Three wires, each 1.4 mm thick and lying side by side at 1.4 mm pitch, leave a model servo through its 1.2 mm end wall, and this piece must guard them there from edges, sharp bends and a tug of 10 N. The opening is 5.8 mm wide and 2.7 mm high and is split by the joint between body and cover, so the piece is laid in before the cover closes; inside the wall there is 7 mm of width. It meets traces of oil and fuel, and 5,000 are used a year.

NBR stands oil and petrol, though not nitromethane for long, and is soft enough to be clamped.

The neck is 3.0 mm high, so the closing cover squeezes it by a tenth and tightens it on the wires. Three joined holes of 1.2 mm grip the 1.4 mm wires over the full 7.2 mm length, and glue ties them to the rubber.

A flange inside the wall, 6.6 x 3.7 mm and 0.9 thick, takes the tug. It overlaps the opening by about 8 mm², so 10 N makes 1.2 MPa; whether it can pull through is to be tested. A collar of the same outline outside stops the piece from being pushed in.

Beyond the collar, a 3.7 mm tail spreads the bend of the lead.

The piece is compression moulded round a sliding blade that forms all three holes at once, which is why they are joined and straight.

CAD program (OpenSCAD, mm):

```openscad
/* Grommet. */

$fn = 96;

CASE_L = 35.8;
END_X = CASE_L / 2;
BAY_X1 = 16.7;
WIRE_D = 1.4;
GROMMET_NECK = [5.8, 3.0];
GROMMET_COLLAR = [6.6, 3.7];
GROMMET_R = 0.8;
COLLAR_L = 1.4;
TAIL_L = 3.7;
FLANGE_L = 0.9;
// three joined holes grip the ribbon from end to end
WIRE_HOLE_D = WIRE_D - 0.2;
WIRE_WEB = 0.7;
COLLAR_R = 0.3;
eps = 0.01;

module grommet_section(size) {
    offset(r = GROMMET_R)
        square([size[0] - 2 * GROMMET_R, size[1] - 2 * GROMMET_R], center = true);
}

// One corner post of the collar, its top edge rounded.
module collar_corner() {
    rotate_extrude()
        polygon(concat(
            [[0, 0], [GROMMET_R, 0]],
            [for (i = [0:24]) let (a = i * 90 / 24)
                [GROMMET_R - COLLAR_R + COLLAR_R * cos(a),
                 COLLAR_L - COLLAR_R + COLLAR_R * sin(a)]],
            [[0, COLLAR_L]]
        ));
}

module grommet_collar() {
    hull()
        for (x = [-1, 1], y = [-1, 1])
            translate([x * (GROMMET_COLLAR[0] / 2 - GROMMET_R),
                       y * (GROMMET_COLLAR[1] / 2 - GROMMET_R), 0])
                collar_corner();
}

// About the outer face of the end wall: flange, neck, collar and tail.
module grommet_body() {
    wall = END_X - BAY_X1;
    translate([0, 0, -wall - eps])
        linear_extrude(wall + COLLAR_L + TAIL_L + eps)
            grommet_section(GROMMET_NECK);
    grommet_collar();
    translate([0, 0, -wall - FLANGE_L])
        linear_extrude(FLANGE_L)
            grommet_section(GROMMET_COLLAR);
}

module grommet_passage(reach = 10) {
    linear_extrude(2 * reach, center = true) {
        square([2 * WIRE_D, WIRE_WEB], center = true);
        for (i = [-1:1])
            translate([i * WIRE_D, 0])
                circle(d = WIRE_HOLE_D);
    }
}

// Drawn along z, then laid along x.
rotate([90, 0, 90])
    difference() {
        grommet_body();
        grommet_passage();
    }
```
